Five round holes in the glass side of a cleaning robot need a flush, removable stopper, one million a year in all. Each hole is 9.6 mm across. Four are 7 mm deep, and in each a screw head 5.5 mm across stands with its top 3.8 mm below the surface; the surface can sink 2.4 mm toward it, which leaves 1.4. Around the head lies a washer 9 mm across, whose top is 6.2 mm down, or 3.8 after sinking. The fifth hole goes through a floor only 2 mm thick, where 8 kPa of suction pulls the stopper outward with 0.6 N. Water and detergent reach them all, and service staff must get them out without damage.

A stopper that is pulled out and pushed back wants rubber, and silicone stands up to water and detergent. It is pressed from a weighed charge, with the flash below the sealing band.

The band is 10.1 mm across, 0.5 over the hole, and runs from 0.4 to 2.5 mm below the face. In the 2 mm floor, 1.6 mm of it still grips, against a pull of only 0.6 N. The top edge is chamfered by 0.3 mm, and the foot narrows to start the plug in the hole.

The sinking surface sets the underside. With 1.4 mm left above the screw head, a solid plug would be pushed out. So the middle is only 1.3 mm thick, over a recess of about 7 mm that takes in the 5.5 mm head. The skirt round it ends 3 mm down, 0.8 mm short of the washer.

The model, in CadQuery:

```python
"""Screw plug."""

import cadquery as cq

RUBBER_GRIP = 0.5
PLUG_D = 9.6

r = (PLUG_D + RUBBER_GRIP) / 2
plug = (
    cq.Workplane("XZ")
    .polyline([(0, 0), (r - 0.3, 0), (r, -0.4), (r, -2.5), (r - 0.5, -3), (3.5, -3), (3.4, -1.3), (0, -1.3)])
    .close()
    .revolve(360, (0, 0, 0), (0, 1, 0))
)

result = plug
```
